Inside a microscope objective, five lens carriers stand on one another in a 24 mm honed bore; design the middle one. Its rear face is the datum, resting on a carrier whose 21.6 mm spigot, 20 mm inside, rises 3 mm into it. The next carrier rests on it at height 15 and has a recess 22 mm across and 3.5 deep. It holds a cemented doublet 13.5 mm across, 12.6 mm of it clear, whose convex front face has a 37.7 mm radius and its apex at 5.9. The glass rim begins at height 1.9. The lens axis must lie within 0.002 mm of the carrier's outside, with 0.005 mm of play in the bore. A 100 N clamping force passes down the stack. Adhesive can be injected through two opposite 2 mm holes in the bore at height 7.5, and must hold against knocks. Stray light is to be suppressed. 2,000 a year.

An axis true to 0.002 mm rules out relying on the fit of the glass. The doublet is bonded into a 13.6 mm pocket first, then the rim is cut to 23.995 mm and both faces are finished in the same chucking, true to the optical axis. The blank is turned from free-cutting brass and blackened.

The cell is the full 15 mm high, so no spacer is needed. A 22 mm recess, 3.5 mm deep, clears the spigot behind and doubles as the well where the glass rim is bonded. The seat leaves 12.6 mm clear and is only 1 mm long in front. Beyond it the bore widens to 20 mm, so there is little wall near the beam to reflect light.

A groove 2 mm wide and 0.1 mm deep runs round the rim at the injection height. It gives π x 23.8 x 2 = 150 mm2 of bond. The 3 mm spigot in front is the chuck's hold.

The model, in CadQuery:

```python
"""Meniscus cell."""

import math
import cadquery as cq

EDGE = 0.2  # broken edges
BORE_D = 24  # honed bore for the cells
LENS_D, LENS_CLEAR, LENS_Z = 13.5, 12.6, 15.4  # meniscus doublet
LENS_RADII, LENS_THICKNESSES = (-36.9, -13.2, -37.7), (2.3, 1.2)
CELL_D = BORE_D - 0.005  # matched to the gauged bore
BOND_PLAY = 0.1  # adhesive round a lens, on the diameter
SPIGOT_D, SPIGOT_BORE, SPIGOT_H = 21.6, 20, 3  # held by the centring chuck; it nests in the next cell
RECESS_D, RECESS_H = SPIGOT_D + 0.4, SPIGOT_H + 0.5  # round the spigot of the cell behind
THROAT_H = 1  # short wall in front of a lens seat
BOND_GROOVE_D, BOND_GROOVE_W = BORE_D - 0.2, 2  # in the rim of a doublet's cell, filled through the side holes
CELL_REAR, CELL_FRONT = 13, 28


def sag(radius, d):
    """Height of a lens face at diameter d above its vertex."""
    return radius - math.copysign(math.sqrt(radius**2 - d**2 / 4), radius)


# Where the front face of the lens group rests, above the rear face of its cell
seat_height = LENS_Z + sum(LENS_THICKNESSES) + sag(LENS_RADII[-1], LENS_CLEAR) - CELL_REAR
height = CELL_FRONT - CELL_REAR

# The adhesive well and the pocket for the lens group, open to the rear and ending at the seat
lens_room = (
    cq.Workplane("XY")
    .circle(RECESS_D / 2)
    .extrude(RECESS_H)
    .union(cq.Workplane("XY").circle((LENS_D + BOND_PLAY) / 2).extrude(seat_height))
)
bond_groove = (
    cq.Workplane("XY", origin=(0, 0, (height - BOND_GROOVE_W) / 2))
    .circle(BORE_D / 2)
    .circle(BOND_GROOVE_D / 2)
    .extrude(BOND_GROOVE_W)
)

ring = (
    cq.Workplane("XY")
    .circle(CELL_D / 2)
    .extrude(height)
    .edges("%CIRCLE")
    .chamfer(EDGE)
    .faces(">Z")
    .workplane()
    .circle(SPIGOT_D / 2)
    .extrude(SPIGOT_H)
    .faces(">Z")
    .workplane()
    .hole(LENS_CLEAR)
    .faces(">Z")
    .workplane()
    .circle(SPIGOT_BORE / 2)
    .cutBlind(-(height + SPIGOT_H - seat_height - THROAT_H))
    .cut(lens_room)
    .cut(bond_groove)
)

result = ring
```
